Three identical fittings stand on the back of an access door's top bar, 150,000 a year, in damp rooms: two carry the pins of the door's latches, loaded with about 12 N, and the third a safety cable, which pulls roughly straight back with an estimated 360 N if the door falls, when a lasting bend is acceptable but a break isn't. Depths count from the front of the bar's web and heights from the middle of its slot, which is 15.6 mm wide and 1.8 deep, with its floor at depth 1.4 and a 10.4 mm mouth to the rear between 1.2 mm lips that can be dented inward. The pin or cable rivet has a 2.9 mm tail, which swells to 3 mm as it is upset, and lies along the bar at depth 20, 3 mm below the slot's middle; a frame ledge hangs down to 10.5 mm above that middle.

One stamping in 1.5 mm galvanised DX51D covers all three places: a foot in the slot, one right-angle bend, and a flat arm with a 3 mm hole. The foot has a notch in both edges, and the lips are dented into them, so the arm can't swivel and the pin stays where the latch expects it.

The neck is 9.6 mm wide to pass the mouth. The arm keeps that width, then deepens to 12.3 mm round the hole so that 4.5 mm remains from its centre to the edges. Its top stays 4.8 mm above the slot's middle, well under the ledge.

At 12 N nothing works hard. A falling door is another matter. With the cable on the foot's side, it pulls about 2 mm from where the lips first hold the foot, which bends the neck with 360 × 2 / (9.6 × 1.5²/6) = 200 MPa. The hole's 3 mm offset adds 360 × 3 × 3 / (9.6 × 1.5²) = 150 MPa of shear, so the neck will yield. The brief allows a bend; a drop test has to show that it doesn't let go.

The part in CadQuery (millimetres):

```python
"""Striker. Two carry the latches' pins, and a third the cable's rivet."""

import cadquery as cq

WALL = 1.4
SCREW_LINE = 135
SLOT = 15.6
SLOT_HEIGHT = 1.8
MOUTH = 10.4
STAKE_LENGTH, STAKE_DEPTH, STAKE_RAMP = 7, 0.8, 2.2                 # a dent in each of its lips, with sides of 20 degrees
T = 1.5
BEND_R = 1.5
ROUND = 1
KEY = 15.2
NECK, CLIP_LENGTH, CLIP_STAKE, RIVET_RIM = 9.6, 18, 11, 4.5         # every fitting stands on the same foot
PIN_Y = 20
PIN_Z = 132
RIVET_D = 3
UPRIGHT = WALL + T + BEND_R                                         # depth at which an upright leaves its bend
DOOR_LINE = SCREW_LINE


def bend(centre, start, end, width):
    """A right-angle bend of the strip, between two directions from its axis."""
    plane = cq.Plane(centre, start, cq.Vector(start).cross(cq.Vector(end)))
    ring = cq.Workplane(plane).circle(BEND_R + T).circle(BEND_R).extrude(width / 2, both=True)
    quarter = (
        cq.Workplane(plane)
        .rect(BEND_R + T, BEND_R + T, centered=False)
        .extrude(width / 2, both=True)
    )
    return ring.intersect(quarter)


def notches(x):
    """A notch in both edges of the foot; the sides of a stake's dent bear on its ends."""
    length = STAKE_LENGTH - 2 * STAKE_RAMP * (SLOT_HEIGHT - T) / STAKE_DEPTH
    return (
        cq.Workplane("XZ", origin=(0, WALL, 0))
        .pushPoints([(x, -SLOT / 2), (x, SLOT / 2)])
        .rect(length, SLOT - MOUTH + T)
        .extrude(-T)
        .edges("|Y")
        .fillet(T / 2)
    )


def clip(upright):
    """An upright in the yz plane, bent from a foot that lies in the slot; its neck passes between the lips."""
    knee = T / 2 + BEND_R
    foot = (
        cq.Workplane("XZ", origin=(0, WALL, 0))
        .polyline([
            (knee, -NECK / 2),
            (knee + T, -NECK / 2),
            (knee + T, -KEY / 2),
            (CLIP_LENGTH, -KEY / 2),
            (CLIP_LENGTH, KEY / 2),
            (knee + T, KEY / 2),
            (knee + T, NECK / 2),
            (knee, NECK / 2),
        ])
        .close()
        .extrude(-T)
        .edges("|Y")
        .edges("not <X")
        .fillet(T / 2)
        .cut(notches(CLIP_STAKE))
    )
    return foot.union(bend((knee, UPRIGHT, 0), (-1, 0, 0), (0, -1, 0), NECK)).union(upright)


pin = (PIN_Y, PIN_Z - DOOR_LINE)
striker = (
    cq.Workplane("YZ", origin=(-T / 2, 0, 0))
    .polyline([
        (UPRIGHT, -NECK / 2),
        (PIN_Y - 2 * RIVET_RIM, -NECK / 2),
        (PIN_Y - 2 * RIVET_RIM, pin[1] - RIVET_RIM),
        (PIN_Y + RIVET_RIM, pin[1] - RIVET_RIM),
        (PIN_Y + RIVET_RIM, NECK / 2),
        (UPRIGHT, NECK / 2),
    ])
    .close()
    .extrude(T)
    .edges("|X")
    .edges("not <Y")
    .fillet(ROUND)
    .moveTo(*pin)
    .circle(RIVET_D / 2)
    .cutBlind(T)
)

result = clip(striker)
```
